Behind the turning column of a robot arm lies a bay with a circuit board and connectors, and this part closes it against coolant mist and chips to IP54. Measured from the column's axis, the opening runs from 138 to 322 mm back and 150 mm to each side; the flat rim round it has M6 threads at (230, ±161), (126, ±150), (331, ±150) and (331, ±50), and carries a 1 mm rubber gasket squeezed to 0.85 mm. The rim ends at 337 mm, at a back wall that holds plugs and an air fitting. The arm sweeps 11 mm above the rim, fitters open the bay for service, and 2,000 are wanted each year.

Only 11 mm is free above the rim, so a flat sheet beats a domed or cast cover. Gasket, 3 mm of sheet and button heads add up to about 7 mm. DC01 is laser-cut with its ten 6.6 mm holes in the same pass, and powder-coated against coolant.

The sheet measures 252 x 340 mm and overlaps the opening on all sides, with 8 mm corners. At the back it reaches to 366 mm, 29 mm past the wall, as a roof over the plugs and the air fitting. Hands lift it off during service, so both rims have a 0.5 mm chamfer, which also helps the powder to hold on the edge.

The 3 mm thickness presses the gasket between screws that stand about 100 mm apart. Squeezing the rubber by 0.15 mm takes some 10 N per mm of edge; a 50 mm wide strip of the sheet, held at both ends, bows 0.11 mm under that over 100 mm, but 9 mm over 300 mm. With screws at its corners only, the front edge would have a gap of 300 mm with its middle unpressed, and the lid would miss IP54. Two holes at (126, ±50) split that gap in three. No gap is now over 105 mm, where the bow of 0.13 mm stays within the squeeze. The rim has no threads at these two holes yet: its designer is asked for two M6, 12 mm deep, and the gasket's designer for two 6.6 mm holes to match. The front edge stays the place to watch in the spray test.

CAD program (FreeCAD, mm):

```python
"""Base lid."""

import FreeCAD as App
import Part
from FreeCAD import Vector


def both(*points):
    return [(u, side * v) for u, v in points for side in (-1, 1)]


CLEARANCE = {4: 4.5, 6: 6.6, 8: 9, 10: 11}
PLATE_CHAMFER = 0.5
BASE_LID, LID_THICK = (114, 366, -170, 170, 8), 3
BASE_LID_SCREWS = both((230, 161), (126, 150), (126, 50), (331, 150), (331, 50))


def slab(start, end, u0, u1, v0, v1, radius):
    box = Part.makeBox(u1 - u0, v1 - v0, end - start, Vector(u0, v0, start))
    middle = (start + end) / 2
    corners = [e for e in box.Edges if abs(e.CenterOfMass.z - middle) < 1e-4]
    return box.makeFillet(radius, corners)


def rods(start, end, points, diameter):
    return [Part.makeCylinder(diameter / 2, end - start, Vector(u, v, start)) for u, v in points]


lid = slab(0, LID_THICK, *BASE_LID)
rims = [e for e in lid.Edges if abs(e.CenterOfMass.z - LID_THICK / 2) > LID_THICK / 4]
lid = lid.makeChamfer(PLATE_CHAMFER, rims)
lid = lid.cut(rods(0, LID_THICK, BASE_LID_SCREWS, CLEARANCE[6]))

result = lid
Part.show(result)
```
